A 500 mL bottle of lyse reagent stands inside a blood analyzer, and a syringe draws up to 1 mL from it at a time. We need the tube that dips into the bottle.

Heights are in mm from the bottle's rim:
- The inside floor, 54 x 76, lies 187 below.
- The cap's middle hole is 4.3 wide at the rim and 4.6 at the top of its boss, 13 above.
- Two silicone sleeves, 3.8 bore and 4 long, grip the tube above the boss and under the cap. They hold its height.
- Above the upper sleeve, a soft hose of 3 bore pushes on by 6.

The tube must turn freely in the cap, or the hose twists when the cap is unscrewed. It stands in reagent for months at 10 to 30 °C. Yearly need: 2,000.

A plain tube meets all of this, so it is cut from drawn 316 stock, 4 mm outside with a 0.5 mm wall, and passivated. The steel stands up to months in reagent.

At 4 mm it has 0.3 mm of play in the cap's hole and turns freely. It stretches the 3.8 mm sleeves by 0.2 mm, which makes them grip. The 3 mm bore equals the hose's, and the hose holds by its own stretch.

The length is 210 mm. The lower end hangs 184 mm below the rim, 3 mm above the floor. The ring-shaped gap there is π x 3 x 3 = 28 mm² against 7 mm² of bore, so a square-cut end doesn't throttle the flow. At most 54 x 76 x 3 mm, about 12 mL, stays behind. The upper end stands 26 mm above the rim: 13 for the boss, 4 for the sleeve, 6 for the hose and 3 to spare.

The part in CadQuery (millimetres):

```python
"""Long pickup. z = 0 is its lower end, 184 below the bottle's rim; +z points up."""

import cadquery as cq

BOTTLES = {"large": (56, 78, 138, 156), "small": (44, 44, 96, 108)}
NECK_H = 32
PICKUP_D = 4


def pickup_length(size):
    return BOTTLES[size][3] + NECK_H + 22


d = PICKUP_D
wall = 0.5
length = pickup_length("large")

result = cq.Workplane("XY").circle(d / 2).circle(d / 2 - wall).extrude(length)
```
